At the end of a model airplane's left tail boom we need a vertical fin that also joins the boom to the stabilizer. The boom is a 5 mm tube; take its axis and its rear end as datum. The stabilizer's end face stands 9 mm inboard of the axis. From it a tenon, 28.9 mm long and 7 mm high, reaches to 2.6 mm from the axis. It ends 0.1 mm ahead of the boom's end and spans from 2.7 mm below the axis to 4.3 above.

A servo lead 1.8 mm thick comes out of the boom and must leave to the rear. The airplane flies at up to 20 m/s and needs at least 42 cm² of fin on this side, which can meet 1.2 N of side load. It is thrown by hand and lands in grass. 10,000 a year.

Foam keeps the weight down so far behind the balance point. The fin tapers from a 66 mm chord at the root to 38 mm at the tip over 95.5 mm, which gives 52 x 95.5 = 50 cm². It thins from 8.5 to 6 mm, with a 3 mm trailing edge.

Its foot is a rounded fairing, 18 mm wide and 19 mm high, which along most of its length leaves over 6 mm of foam outside the boom's 5.1 mm socket. The stabilizer's mortise opens into that socket, so boom, tenon and fin are glued together in one place. Behind it the bore narrows to 3.5 mm: the boom stops on that shoulder, and the lead still passes.

The mould opens sideways, which frees both the fin's faces and the mortise. Two slides, one from the front and one from the rear, form the bores. A 3 mm fillet joins fin and fairing, where side load bends the fin most.

The model, in build123d:

```python
"""Fin left.

x runs outboard from the boom's axis, y aft and z up; the boom's axis lies at z = 65 and its rear end at y = 352.
"""

import functools
import math
from bisect import bisect
from itertools import accumulate
from build123d import *

GLUE = 0.1                      # room for glue
EDGE = 3                        # trailing edges, the thinnest foam that fills
FIN_BLEND = 3
BOOM_Z = 65
BOOM_D = 5
BOOM_BORE = 3.5
BOOM_Y = 32
BOOM_L = 320
LEAD_IN = 0.8                   # at the mouths of the booms' sockets
FAIRING = [(283, 5.5, 59.5, 70.5, 65, 2.2, 2.2), (285, 7.3, 57.5, 72.3, 65, 2.5, 2.5), (289, 8.6, 55.8, 73.6, 65, 2.8, 2.8), (296, 9, 55, 74, 65, 2.8, 2.8),
           (360, 9, 55, 74, 65, 2.8, 2.8), (372, 8, 56, 73.5, 65, 2.6, 2.6), (382, 5.8, 59, 72, 65, 2.2, 2.2)]
FIN = [(69, 315.5, 381.5, 7.5), (164.5, 346, 384, 5)]  # z, leading edge, trailing edge, thickness before the blunt edge adds about 1 mm
TENON_Y, TENON_Z = (323, BOOM_Y + BOOM_L - GLUE), (62.3, 69.3)
LOW = (Align.CENTER, Align.CENTER, Align.MIN)


def even(rows, count):
    """Rows at even steps, on curves that pass through the given ones without overshooting."""
    steps = [math.hypot(b[0] - a[0], max(abs(v - u) for u, v in zip(a[1:4], b[1:4]))) for a, b in zip(rows, rows[1:])]
    rates = [[(v - u) / h for u, v in zip(a, b)] for a, b, h in zip(rows, rows[1:], steps)]
    slopes = [rates[0], *([2 * p * q / (p + q) if p * q > 0 else 0 for p, q in zip(a, b)] for a, b in zip(rates, rates[1:])), rates[-1]]
    out = []
    for i in range(count):
        s, k = i * sum(steps) / (count - 1), 0
        while k < len(steps) - 1 and s > steps[k]:
            s, k = s - steps[k], k + 1
        t, h = s / steps[k], steps[k]
        out.append([(1 + 2 * t) * (1 - t) ** 2 * a + t * (1 - t) ** 2 * h * p + t * t * (3 - 2 * t) * b + t * t * (t - 1) * h * q
                    for a, b, p, q in zip(rows[k], rows[k + 1], slopes[k], slopes[k + 1])])
    return out


def oval(y, half, low, high, mid, n_high, n_low, whole):
    """A section across y: its +x half, or all of it."""
    fine = []
    for k in range(401):
        across, up = math.sin(k * math.pi / 400) * (k < 400), math.cos(k * math.pi / 400)
        n, reach = (n_high, high - mid) if up > 0 else (n_low, low - mid)
        fine.append(Vector(half * across ** (2 / n), y, mid + reach * abs(up) ** (2 / n)))
    run = [0, *accumulate((b - a).length for a, b in zip(fine, fine[1:]))]
    spots = [(bisect(run, s := run[-1] * k / 14) - 1, s) for k in range(1, 14)]
    points = [fine[0], *(fine[i] + (fine[i + 1] - fine[i]) * ((s - run[i]) / (run[i + 1] - run[i])) for i, s in spots), fine[-1]]
    ways = [Vector(way * run[-1] / 14, 0, 0) for way in (1, -1)]
    side = Edge.make_spline(points, ways, parameters=list(range(15)), scale=False)
    other = [Vector(-p.X, p.Y, p.Z) for p in points[::-1]]
    return Wire([side, Edge.make_spline(other, ways[::-1], parameters=list(range(15)), scale=False) if whole else Edge.make_line(points[-1], points[0])])


def body(rows, count, whole=False):
    return Solid.make_loft([oval(*row, whole) for row in even(rows, count)])


def foil(nose, tail, up, thick, camber=0.0, edge=EDGE):
    """A four-digit aerofoil with a blunt trailing edge."""
    nose, tail, up, points = Vector(nose), Vector(tail), Vector(up), []
    for k in range(-12, 13):
        t = 1 - math.cos(k * math.pi / 24)
        half = 5 * thick * (0.2969 * math.sqrt(t) - 0.126 * t - 0.3516 * t ** 2 + 0.2843 * t ** 3 - 0.1036 * t ** 4) + edge / 2 * t
        bow = (0.8 * t - t * t) / 0.16 if t < 0.4 else (0.2 + 0.8 * t - t * t) / 0.36
        points.append(nose + (tail - nose) * t + up * (camber * thick * bow + math.copysign(half, k)))
    return Wire([Edge.make_spline(points, parameters=list(range(25))), Edge.make_line(points[-1], points[0])])


def prism(outline, plane, depth, draft=0.0):
    """An outline drawn out from its plane; a positive draft narrows it."""
    with BuildPart() as p:
        with BuildSketch(plane):
            Polygon(*outline, align=None)
        extrude(amount=depth, taper=draft)
    return p.part


def span(a, b, c, d):
    """The corners of a rectangle, a to b by c to d."""
    return [(a, c), (b, c), (b, d), (a, d)]


def seams(builder, above):
    """The long edges, off the plane x = 0, in which the last body added meets the others."""
    return [e for e in builder.edges(Select.NEW) if e.length > 30 and e.center().Z > above and abs(e.center().X) > 1]


def boom_hole(y0, y1, d=BOOM_D + GLUE):
    with BuildPart() as p:
        with Locations(Plane((0, y0, BOOM_Z), x_dir=(0, 0, 1), z_dir=(0, 1, 0))):
            Cylinder(d / 2, y1 - y0, align=LOW)
    return p.part


def boom_socket(floor, mouth):
    """A boom's socket from its floor out through its mouth, with a lead-in there."""
    way, r = math.copysign(1, mouth - floor), (BOOM_D + GLUE) / 2
    with BuildPart() as p:
        with BuildSketch(Plane.YZ):
            outline = [(floor, 0), (floor, r), (mouth - way * LEAD_IN, r), (mouth, r + LEAD_IN), (mouth + way * 40, r + LEAD_IN), (mouth + way * 40, 0)]
            Polygon(*[(y, BOOM_Z + out) for y, out in outline], align=None)
        revolve(axis=Axis((0, 0, BOOM_Z), (0, 1, 0)))
    return p.part


@functools.cache
def fin_outside():
    with BuildPart() as p:
        add(body(FAIRING, 36, whole=True))
        add(Solid.make_loft([foil((0, y0, z), (0, y1, z), (1, 0, 0), t) for z, y0, y1, t in FIN], ruled=True))
        fillet(seams(p, BOOM_Z), FIN_BLEND)
    return p.part


def fin_mortise():
    return prism(span(TENON_Y[0] - GLUE, TENON_Y[1] + GLUE, TENON_Z[0] - GLUE, TENON_Z[1] + GLUE), Plane.YZ.offset(BOOM_D / 2 + GLUE), -14)


def fin_holes():
    """The boom's socket, and behind the mortise, on whose wall the boom stops, the narrower way of its lead."""
    return boom_socket(TENON_Y[0], FAIRING[0][0]), boom_hole(TENON_Y[1], FAIRING[-1][0] + 40, BOOM_BORE)


@functools.cache
def make_fin_left():
    with BuildPart() as p:
        add(fin_outside())
        add(fin_mortise(), mode=Mode.SUBTRACT)
        add(fin_holes(), mode=Mode.SUBTRACT)
    return p.part


result = make_fin_left()
```
